- The last bending link of a small robot arm; it holds the motor and reducer that turn the tool.
- Datum: wrist centre; y along the bend axis, tool towards −z (mm).
- Fork cheeks stand at y ±32.
- Drive side: bearing 20 × 27 × 4 from y −14.9 outwards, in a fixed sleeve 40 mm across that ends there; reducer cup bolted at y −20.8 by six M2 on a 12.5 mm circle and bedded in retaining compound, as the screws alone would slip below the peak torque.
- Cable side: bearing 17 × 26 × 5 from y 24 to 29. A fixed M5 stop screw, 18 mm off the axis and opposite the tool at mid bend, reaches in 3.5 mm; bend ±120°.
- Tool motor: 25 mm square with corners rounded to 3.25 mm, flange at z −17.5, 20 mm pilot, M2.5 on a 28 mm circle, body upwards. Its leads come in through the cable-side bearing and run up beside it.
- Cover on top: seated at z 30, four M2.5 at x ±17, y ±17.5.
- Tool reducer: 42 mm across, seated at z −24.5, four M2.5 on a 37.4 mm circle.
- 11 N m peak; 2 kg at the tool.
- 400 a year, dry rooms.

Two axes cross here, and their bearing and reducer seats must be square to each other. I mill the piece from 6061 bar, from four sides, and drill one small jig hole at 45°. So little metal is left between the pockets that a casting would save nothing.

A 44.6 mm barrel, 59 mm long, lies across a 45 mm square body and leaves 2.5 mm to each cheek. On the drive side a ring pocket surrounds a 20 mm spigot, which carries both the bearing and the reducer cup.

The motor's pocket comes close behind, and the web that holds the spigot is only 1.5 mm thick. At 11 N m it carries 11 / 0.011 = 1000 N over 2π × 11 × 1.5 = 104 mm², about 10 MPa in shear. Side loads on the bearing bend it as well, which has to be tested. I accept that to keep the wrist narrow.

A 7 mm floor separates motor and tool reducer and takes the screws of both. One reducer thread lies under the ring pocket, where only 5.8 mm is left, and its core drill breaks through by up to 0.7 mm. The screw reaches in 4.5 mm and stays clear of the sleeve, so the hole may stay open, but its edge must be deburred. On the cable side an arc groove, 5.6 mm wide, ends the bend at the stop screw.

The model, in FreeCAD:

```python
"""Wrist housing."""

import math
import FreeCAD as App
import Part
from FreeCAD import Vector

LEAD_IN = 0.5
SLIP = 0.03  # a pilot is this much under its bore
PITCH = {2: 0.4, 2.5: 0.45}
CLEAR = {2.5: 2.9}
COUNTERBORE = {2.5: 5}
WRIST_X, WRIST_Y, BARREL_Y, WRIST_TOP, WRIST_LOW, NOSE_Z = 22.5, 22.5, 29.5, 30, -25, -32.5
J6_MOTOR_Z = -17.5
J6_GEAR_Z = -24.5
WRIST_HOLES, NOSE_HOLE = ((3.5, 26.5), (9.5, 26.5)), (-45, -29)  # for the jigs that zero the forearm's roll and the tool's turn: x, z on the side; degrees, z on the nose
J5_BEARING = (20, 27, 4)
SLEEVE_END = 14.9
J5_FLOOR = 14.5


def ring(count, pcd, start=0):
    return [polar(pcd / 2, start + 360 * k / count) for k in range(count)]


def corners(x, y):
    return [(x, y), (-x, y), (-x, -y), (x, -y)]


def polar(r, degrees, x=0, y=0):
    return x + r * math.cos(math.radians(degrees)), y + r * math.sin(math.radians(degrees))


GEAR = {
    5: dict(od=40, length=17.2, boss=(17.5, 2.35, 7), out_m=2, out_holes=ring(6, 12.5), face=38),
    6: dict(od=42, m=2.5, holes=ring(4, 37.4, 27)),
}
JOURNAL = {5: dict(bearing=(17, 26, 5), start=24, way=23)}
TRACK = {5: dict(r=18, ends=(149, 391), width=5.6, depth=4, zero=(18, 3, 0, 90))}
MOTOR = {6: dict(pilot=20, pcd=28, m=2.5)}
OUT_Y = GEAR[5]["face"] - GEAR[5]["length"]  # output face, on the drive side


def near(y, x=0, z=0):
    return App.Placement(Vector(x, -y, z), App.Rotation(Vector(1, 0, 0), 90))


def far(y, x=0, z=0):
    return App.Placement(Vector(x, y, z), App.Rotation(Vector(1, 0, 0), -90))


def ahead(x, y=0, z=0):
    return App.Placement(Vector(x, y, z), App.Rotation(Vector(0, 1, 0), 90))


def up(z, x=0, y=0):
    return App.Placement(Vector(x, y, z), App.Rotation())


def down(z, x=0, y=0):
    return App.Placement(Vector(x, y, z), App.Rotation(Vector(1, 0, 0), 180))


def on(place, points):
    return [place * up(0, x, y) for x, y in points]


WRIST_CAP_SCREWS = corners(17, 17.5)


def cutter(places, steps):
    """A round tool at each place: (diameter, depth) from the mouth inward."""
    points = [Vector(0, 0, -steps[0][1])] + [Vector(d / 2, 0, -depth) for d, depth in steps]
    if steps[-1][0]:
        points.append(Vector(0, 0, -steps[-1][1]))
    profile = Part.Face(Part.makePolygon(points + points[:1]))
    tool = profile.revolve(Vector(0, 0, 0), Vector(0, 0, 1), 360)
    return [tool.transformed(place.toMatrix()) for place in places]


def drill(places, d, depth, point=False):
    return cutter(places, [(d, 0), (d, depth)] + ([(0, depth + 0.18 * d)] if point else []))


def tap(places, m, depth):
    """A blind thread at its major diameter, its core drilled two pitches deeper."""
    core, end = round(m - PITCH[m], 2), depth + 2 * PITCH[m]
    return cutter(places, [(m, 0), (m, depth), (core, depth), (core, end), (0, end + 0.18 * core)])


def bore(places, d, depth):
    """A seat with its lead-in."""
    return cutter(places, [(d + 2 * LEAD_IN, 0), (d, LEAD_IN), (d, depth)])


def dowel_hole(places, d, depth):
    core = round(d - 0.2, 1)
    return cutter(places, [(d, 0), (d, depth), (core, depth), (core, depth + 1), (0, depth + 1 + 0.18 * core)])


def counterbore(places, m, grip, above):
    """Room for a screw whose thread begins at each place: grip under its head."""
    return cutter(places, [(COUNTERBORE[m], -grip - above), (COUNTERBORE[m], -grip), (CLEAR[m], -grip), (CLEAR[m], 0)])


def stop_groove(place, axis):
    """The arc, with round ends."""
    track = TRACK[axis]
    r, half, depth = track["r"], track["width"] / 2, track["depth"]
    start, end = track["ends"]
    middle = (start + end) / 2

    def arc(*points):
        return Part.Arc(*[Vector(x, y, -depth) for x, y in points]).toShape()

    rim = Part.Wire([
        arc(polar(r + half, start), polar(r + half, middle), polar(r + half, end)),
        arc(polar(r + half, end), polar(half, end + 90, *polar(r, end)), polar(r - half, end)),
        arc(polar(r - half, end), polar(r - half, middle), polar(r - half, start)),
        arc(polar(r - half, start), polar(half, start - 90, *polar(r, start)), polar(r + half, start)),
    ])
    return Part.Face(rim).extrude(Vector(0, 0, depth)).transformed(place.toMatrix())


def zero_hole(place, axis, turning):
    r, _, *ways = TRACK[axis]["zero"]
    return on(place, [polar(r, ways[turning])])


def far_seat(axis, half, depth):
    """The bearing seat on the cable side, and the way behind it."""
    size = JOURNAL[axis]
    seat = bore([far(half)], size["bearing"][1], half - size["start"])
    way = drill([far(half)], size["way"], depth)
    return seat[0].fuse(way[0])


motor, gear, spigot, pocket = MOTOR[6], GEAR[6], J5_BEARING[0] / 2, GEAR[5]["od"] / 2 + 0.5

wrist = Part.makeBox(2 * WRIST_X, 2 * WRIST_Y, WRIST_TOP - WRIST_LOW, Vector(-WRIST_X, -WRIST_Y, WRIST_LOW))
barrel = Part.makeCylinder(WRIST_X - 0.2, 2 * BARREL_Y, Vector(0, -BARREL_Y, 0), Vector(0, 1, 0))
nose = Part.makeCylinder(WRIST_Y - 0.1, WRIST_LOW - NOSE_Z, Vector(0, 0, NOSE_Z))
wrist = wrist.fuse(barrel).fuse(nose).removeSplitter()

well = Part.makeBox(28, 32, WRIST_TOP - J6_MOTOR_Z, Vector(-14, -13, J6_MOTOR_Z))
well = well.makeFillet(5.2, [e for e in well.Edges if e.BoundBox.ZLength > 40])
wrist = wrist.cut(well)

# the pocket for the bearing sleeve, round the spigot that carries the bearing and the flexspline
points = [Vector(x, y, 0) for x, y in (
    (0, -BARREL_Y), (pocket, -BARREL_Y), (pocket, -J5_FLOOR), (spigot + 1, -J5_FLOOR), (spigot + 1, -SLEEVE_END), (spigot, -SLEEVE_END),
    (spigot, LEAD_IN - OUT_Y), (spigot - LEAD_IN, -OUT_Y), (0, -OUT_Y))]
sleeve = Part.Face(Part.makePolygon(points + points[:1])).revolve(Vector(0, 0, 0), Vector(0, 1, 0), 360)
wrist = wrist.cut(sleeve)

wrist = wrist.cut(drill([near(OUT_Y)], GEAR[5]["boss"][2], 3))
wrist = wrist.cut(tap(on(near(OUT_Y), GEAR[5]["out_holes"]), GEAR[5]["out_m"], 5.8))
wrist = wrist.cut(far_seat(5, BARREL_Y, BARREL_Y / 2))
wrist = wrist.cut(stop_groove(far(BARREL_Y), 5))
wrist = wrist.cut(dowel_hole(zero_hole(far(BARREL_Y), 5, True), TRACK[5]["zero"][1], 4))
wrist = wrist.cut(cutter([down(NOSE_Z)], [(gear["od"] + 0.6, 0), (gear["od"] + SLIP, 0.3), (gear["od"] + SLIP, J6_GEAR_Z - NOSE_Z)]))
wrist = wrist.cut(drill([down(J6_GEAR_Z)], motor["pilot"] + SLIP, J6_MOTOR_Z - J6_GEAR_Z))
wrist = wrist.cut(counterbore(on(down(J6_MOTOR_Z), ring(4, motor["pcd"], 45)), motor["m"], 4, 3))
wrist = wrist.cut(tap(on(down(J6_GEAR_Z), gear["holes"]), gear["m"], 5.2))
wrist = wrist.cut(tap(on(up(WRIST_TOP), WRIST_CAP_SCREWS), 2.5, 5))
wrist = wrist.cut(drill(on(near(WRIST_Y), WRIST_HOLES), 1.6, 3, point=True))
turn = App.Placement(Vector(0, 0, 0), App.Rotation(Vector(0, 0, 1), NOSE_HOLE[0]))
wrist = wrist.cut(drill([turn * ahead(WRIST_Y, 0, NOSE_HOLE[1])], 2.2, 2))

result = wrist.removeSplitter()
Part.show(result)
```
